A phone holder printed in nylon is fixed to a rover's 2 mm acrylic deck by a single M3 screw, with a head 5.6 mm across, and needs an insert so that the joint doesn't loosen as the nylon creeps. The screw passes through the middle of a round boss, 13 mm across and 6 mm high, which stands on the deck. When someone tugs at the holder, the screw carries about 170 N. The insert must stay in the boss when the screw is out; 50 a year, used indoors.

The screw's squeeze has to reach the deck without passing through nylon. A rigid tube as long as the boss is high does that. It is turned from C360 brass, which cuts easily and doesn't rust.

The body is 6.5 mm across and knurled, so it stays where it is pressed in. Its lower edge has a 0.4 mm chamfer to start it in the hole. The bore is 3.4 mm for the M3 screw. That leaves a ring of about 16 mm² on the deck, and tightening the screw to 170 N gives about 10 MPa there.

A flange 10 mm across and 1 mm thick is let into the boss's top and holds the nylon down. A raised seat above it, 7.5 mm across and 0.5 mm high, carries the whole of the screw's head and keeps it off the plastic.

The part in build123d (millimetres):

```python
"""Clamp bush. Knurled; it takes the screw's squeeze off the plastic."""

from build123d import *

ON_BASE = (Align.CENTER, Align.CENTER, Align.MIN)
FROM_TOP = (Align.CENTER, Align.CENTER, Align.MAX)
M3_HOLE = 3.4
CLAMP_BASE_H = 6
BUSH_D, BUSH_FLANGE, BUSH_BOSS = 6.5, (10, 1), (7.5, 0.5)

with BuildPart() as bush:
    Cylinder(BUSH_D / 2, CLAMP_BASE_H, align=ON_BASE)
    chamfer(bush.edges().group_by(Axis.Z)[0], 0.4)
    with Locations((0, 0, CLAMP_BASE_H)):
        Cylinder(BUSH_FLANGE[0] / 2, BUSH_FLANGE[1], align=FROM_TOP)
        Cylinder(BUSH_BOSS[0] / 2, BUSH_BOSS[1], align=ON_BASE)
    Hole(M3_HOLE / 2)

result = bush.part
```
